- Blends an aircraft's left front wing panel into the hull, and holds the hull's half of the wing joint.
- Datum: the panel's trailing edge; x forward along the chord, z up from it. The joint face is 250 mm from the aircraft's middle; the hull's side lies about 70 to 135 mm from that middle. The wing is set at 4° nose up.
- Panel section: chord 285 mm, 15% thick, 2% camber.
- At z = 3.5, in the joint face:
  - x 165: hull tube 30/28 mm, which receives a 27.9 mm joiner;
  - x 95: hull tube 16/14 mm, for a 13.9 mm pin;
  - x 204 and 127: sockets in rubber rings of 28 × 15 and 16 × 11 mm, 4 mm deep;
  - x 242: the panel's stud, 10 mm across and 24 long, with a groove 11.5 to 16 mm in.
- An M6 spring plunger enters the groove from below, and is pulled by hand.
- The tubes carry the lift; the latch only keeps a panel of about 2 kg from sliding off.
- 40 a year, outdoors.

This is a smooth shell outside and a precise socket plate inside, so I print it as one piece in PA12, standing on end in the powder, and paint it. The side toward the hull is open, which lets the powder out.

The skin is 1 mm thick, with three upright webs of 1 mm. The joint face is 2 mm. A flange follows the hull and gives the glue some width. Toward the hull the section grows and trails some 200 mm behind the wing, to fill the corner gently.

Round each tube a boss 7 mm deep locates it. A 2 mm lip stops the tube's end, and its cone leads the joiner or pin in. The sockets' pockets are 4 mm deep, to suit their rings. A solid block round the stud has a 10.8 mm bore and, from below, an 8 mm hole for the plunger's threaded insert.

The part in CadQuery (millimetres):

```python
"""Front left fairing."""

import math
import cadquery as cq

LEFT, RIGHT = 1, -1
UPPER, LOWER = 1, -1
GLUE = 0.08
PRINT_WALL = 1
HULL = (  # x, top, chine height, half width, bottom, belly half width, lean above the chine
    (-970, 497, 448, 70, 308, 60, 8),
    (-900, 499, 448, 75, 301, 66, 8),
    (-750, 504, 448, 87, 288, 75, 10),
    (-600, 514, 450, 105, 274, 88, 14),
    (-400, 535, 454, 135, 256, 106, 16),
    (-200, 561, 446, 146, 238, 126, 14),
    (0, 583, 438, 151, 220, 143, 11),
    (200, 594, 432, 150, 213, 145, 9),
    (400, 578, 426, 142, 222, 137, 9),
    (600, 532, 412, 124, 249, 117, 8),
    (750, 475, 396, 98, 283, 91, 5),
    (850, 425, 379, 67, 312, 62, 3),
    (920, 381, 363, 35, 337, 32, 2),
)
HULL_STEP = 35
CROWN_FULLNESS, BELLY_FULLNESS = 2.3, 3.6
SEAM_DRAFT = 0.04  # a faint ridge along the seam lets each shell leave its mould
INSERT_HOLES = {4: 5.6, 5: 6.4, 6: 8}
FOIL_THICKNESS, FOIL_CAMBER, CAMBER_AT = 0.15, 0.02, 0.4
EDGE = 0.6  # half thickness of a trailing edge
ROOT_Y, ROOT_CHORD = 250, 285
MAIN_X, AFT_X, SPAR_Z = 165, 95, 3.5  # carbon spar tubes
SOCKET_D = 30
AFT_D = 16
SPAR_WALL = 1
SLEEVE_LIP = 2
SIGNAL_X, LATCH_X, LATCH_Y = 127, 242, 236  # root plug and latch
POWER_PLUG = (24, 11)
SIGNAL_PLUG = (12, 7)
GASKET_W, GASKET_T = 2, 4  # each socket floats by 1 in a rubber ring
STUD_D = 10
STUD_L = 24
LATCH_SEAT_Z = -14

EDGE_X, EDGE_Z = 446, 296  # trailing edge
INCIDENCE = 4
POWER_X = 204  # the run of the lift motor's leads
FAIRING = (  # y, leading edge, trailing edge, upper and lower section heights
    (ROOT_Y, ROOT_CHORD, 0, ROOT_CHORD, ROOT_CHORD),
    (238, 286, -4, 287, 286),
    (225, 288, -18, 290, 288),
    (205, 291, -58, 300, 292),
    (182, 295, -118, 325, 300),
    (158, 300, -175, 385, 312),
    (135, 307, -215, 490, 330),
    (112, 316, -232, 640, 360),
    (84, 330, -236, 820, 400),
    (64, 340, -238, 940, 425),
)
FAIRING_FACE, FAIRING_BOSS, FAIRING_FLANGE, FAIRING_WEBS = 2, (2, 7), (1.4, 5), (35, 143, 226)


def through(rows, knots, s):
    """The row at s, on smooth curves that pass through the rows at the knots and never overshoot them."""
    k = max(0, min(len(rows) - 2, sum(knot <= s for knot in knots) - 1))
    step = knots[k + 1] - knots[k]
    t = (s - knots[k]) / step

    def slope(i, column):
        rates = [(rows[j + 1][column] - rows[j][column]) / (knots[j + 1] - knots[j]) for j in (max(i - 1, 0), min(i, len(rows) - 2))]
        return 2 * rates[0] * rates[1] / sum(rates) if rates[0] * rates[1] > 0 else 0

    return [(1 + 2 * t) * (1 - t) ** 2 * a + t * t * (3 - 2 * t) * b + step * t * (1 - t) * ((1 - t) * slope(k, i) - t * slope(k + 1, i)) for i, (a, b) in enumerate(zip(rows[k], rows[k + 1]))]


def row_at(rows, place):
    return through(rows, [row[0] for row in rows], place)


def even(rows, count):
    """So many rows at even steps, since a loft through uneven sections bulges."""
    knots = [0]
    for a, b in zip(rows, rows[1:]):
        knots.append(knots[-1] + math.hypot(b[0] - a[0], max(abs(v - u) for u, v in zip(a[1:3], b[1:3]))))
    return [through(rows, knots, knots[-1] * k / (count - 1)) for k in range(count)]


def traced(point, spans):
    """A spline along point(0) to point(1)."""
    ways = [(point(t + 1e-4) - point(t)) * (1e4 / spans) for t in (0, 1 - 1e-4)]
    return cq.Edge.makeSpline([point(k / spans) for k in range(spans + 1)], tangents=ways, parameters=list(range(spans + 1)), scale=False)


def closed(*edges):
    """The wire of edges that follow one another, with straight lines across their gaps."""
    outline = []
    for edge, following in zip(edges, (*edges[1:], edges[0])):
        outline.append(edge)
        if (edge.endPoint() - following.startPoint()).Length > 1e-5:
            outline.append(cq.Edge.makeLine(edge.endPoint(), following.startPoint()))
    return cq.Wire.assembleEdges(outline)


def oval(t, fullness):
    """Across and up on a quarter of a unit superellipse."""
    c, s = abs(math.cos(t * math.pi / 2)), abs(math.sin(t * math.pi / 2))
    reach = (c**fullness + s**fullness) ** (-1 / fullness)
    return reach * c, reach * s


def hull_row(x, inset=0):
    row, ahead = row_at(HULL, x), row_at(HULL, x + 1)
    inward = [inset * math.hypot(1, b - a) for a, b in zip(row, ahead)]
    return [x, row[1] - inward[1], row[2], row[3] - inward[3], row[4] + inward[4], row[5] - inward[3], row[6]]


def hull_point(row, face, t, side=LEFT):
    """A point of a hull section, from the chine (0) to the seam (1)."""
    x, top, chine, half, bottom, belly, lean = row
    end, width, fullness = (top, half - lean, CROWN_FULLNESS) if face == UPPER else (bottom, belly, BELLY_FULLNESS)
    across, up = oval(t, fullness)
    return cq.Vector(x, side * (half + (width - half) * up) * across, chine + (end - chine) * up * (1 - SEAM_DRAFT * across))


def hull_edges(row, side):
    """One side of a hull section, from the bottom to the top on the left and back on the right."""
    return [traced(lambda t: hull_point(row, -side, 1 - t, side), 10), traced(lambda t: hull_point(row, side, t, side), 10)]


def hull_section(row):
    return closed(*hull_edges(row, LEFT), *hull_edges(row, RIGHT))


def hull_stations():
    return range(HULL[0][0], HULL[-1][0] + 1, HULL_STEP)


def hull(inset=0):
    """The hull in the frame of the wing."""
    at = cq.Location((EDGE_X, 0, EDGE_Z), (0, 1, 0), -INCIDENCE)
    body = cq.Solid.makeLoft([hull_section(hull_row(x, inset)) for x in hull_stations()])
    return cq.Workplane(obj=body.moved(at.inverse))


def foil_z(s, face):
    """Height of a NACA four-digit section of unit chord, at s from its nose."""
    thick = 5 * FOIL_THICKNESS * (0.2969 * math.sqrt(s) - 0.126 * s - 0.3516 * s**2 + 0.2843 * s**3 - 0.1036 * s**4)
    return FOIL_CAMBER * (1 - ((s - CAMBER_AT) / (CAMBER_AT if s < CAMBER_AT else 1 - CAMBER_AT)) ** 2) + face * thick


def foil_curve(nose, tail, height, face, inset=0, land=0.15):
    """One face of a section as a function from nose (0) to tail (1). Moved inward, it ends at land from the chord."""
    def outside(t):
        s = 1 - math.cos(t * math.pi / 2)
        return cq.Vector(nose + (tail - nose) * s, height * foil_z(s, face) + face * EDGE * s, 0)

    def point(t):
        way = (outside(t + 1e-5) - outside(t)).normalized() if t else cq.Vector(0, face, 0)
        return outside(t) + cq.Vector(-way.y, way.x, 0) * (face * inset)

    end, beyond = (0.5, 1) if face * point(1).y < land else (1, 1)
    while beyond - end > 1e-9:
        middle = (end + beyond) / 2
        end, beyond = (middle, beyond) if face * point(middle).y > land else (end, middle)
    return lambda t: point(t * end)


def foil(place, nose, tail, up, down, inset=0):
    """A whole section; place gives the point in space for each point along and across the chord."""
    upper, lower = (foil_curve(nose, tail, height, face, inset) for height, face in ((up, UPPER), (down, LOWER)))
    return closed(traced(lambda t: place(upper(1 - t)), 14), traced(lambda t: place(lower(t)), 14))


def span_place(y):
    return lambda p: cq.Vector(p.x, y, p.y)


def block(x0, x1, y0, y1, z0, z1):
    return cq.Workplane("XY", origin=(x0, y0, z0)).box(x1 - x0, y1 - y0, z1 - z0, centered=False)


def root_plane(x):
    """A workplane on the root face at the height of the spars; it extrudes toward -y."""
    return cq.Workplane("XZ", origin=(x, ROOT_Y, SPAR_Z))


def left_root_fairing():
    rows = even(FAIRING, 16)

    def body(inset):
        sections = [foil(span_place(y), nose, tail, up, down, inset) for y, nose, tail, up, down in rows]
        return cq.Workplane(obj=cq.Solid.makeLoft(sections))

    face, (rim, deep) = ROOT_Y - FAIRING_FACE, FAIRING_BOSS
    sleeves = ((MAIN_X, SOCKET_D), (AFT_X, AFT_D))
    gaskets = [(x, [size + 2 * GASKET_W + 0.1 for size in plug]) for x, plug in ((POWER_X, POWER_PLUG), (SIGNAL_X, SIGNAL_PLUG))]

    # lies on the hull for the bond
    flange = hull(-GLUE - FAIRING_FLANGE[0]).cut(body(FAIRING_FLANGE[1]))

    room = (
        body(PRINT_WALL)
        .cut(flange)
        .cut(cq.Workplane("XY").pushPoints([(x, ROOT_Y / 2) for x in FAIRING_WEBS]).box(PRINT_WALL, ROOT_Y, 240))
        .cut(block(-300, 400, face, face + 10, -60, 90))
        .cut(block(LATCH_X - 9, LATCH_X + 9, ROOT_Y - STUD_L - 4, ROOT_Y, -60, SPAR_Z + 8))
    )
    for x, d in sleeves:
        room = room.cut(root_plane(x).circle(d / 2 + rim).extrude(deep))
    for x, (wide, high) in gaskets:
        room = room.cut(root_plane(x).rect(wide + 2 * rim, high + 2 * rim).extrude(GASKET_T))

    fairing = body(0).cut(room).cut(hull(-GLUE))
    for x, d in sleeves:  # a lip stops the sleeve, and its cone leads the joiner or pin in
        mouth = d / 2 - SPAR_WALL + 0.2
        fairing = fairing.cut(
            cq.Workplane(cq.Plane((x, ROOT_Y, SPAR_Z), (0, 0, 1), (1, 0, 0)))
            .polyline([(0, 0), (mouth + 1, 0), (mouth, 1), (mouth, SLEEVE_LIP), (d / 2 + 0.05, SLEEVE_LIP), (d / 2 + 0.05, deep + 1), (0, deep + 1)])
            .close()
            .revolve(360, (0, 0, 0), (0, 1, 0))
        )
    for x, size in gaskets:
        fairing = fairing.cut(root_plane(x).rect(*size).extrude(GASKET_T).edges("|Y").fillet(2 + GASKET_W))

    latch_seat = cq.Workplane("XY", origin=(LATCH_X, LATCH_Y, LATCH_SEAT_Z))
    return (
        fairing
        .cut(root_plane(LATCH_X).circle(STUD_D / 2 + 0.4).extrude(STUD_L + 6))
        .cut(latch_seat.circle(6.5).extrude(-10))
        .cut(latch_seat.circle(INSERT_HOLES[6] / 2).extrude(SPAR_Z - LATCH_SEAT_Z))
    )


result = left_root_fairing()
```
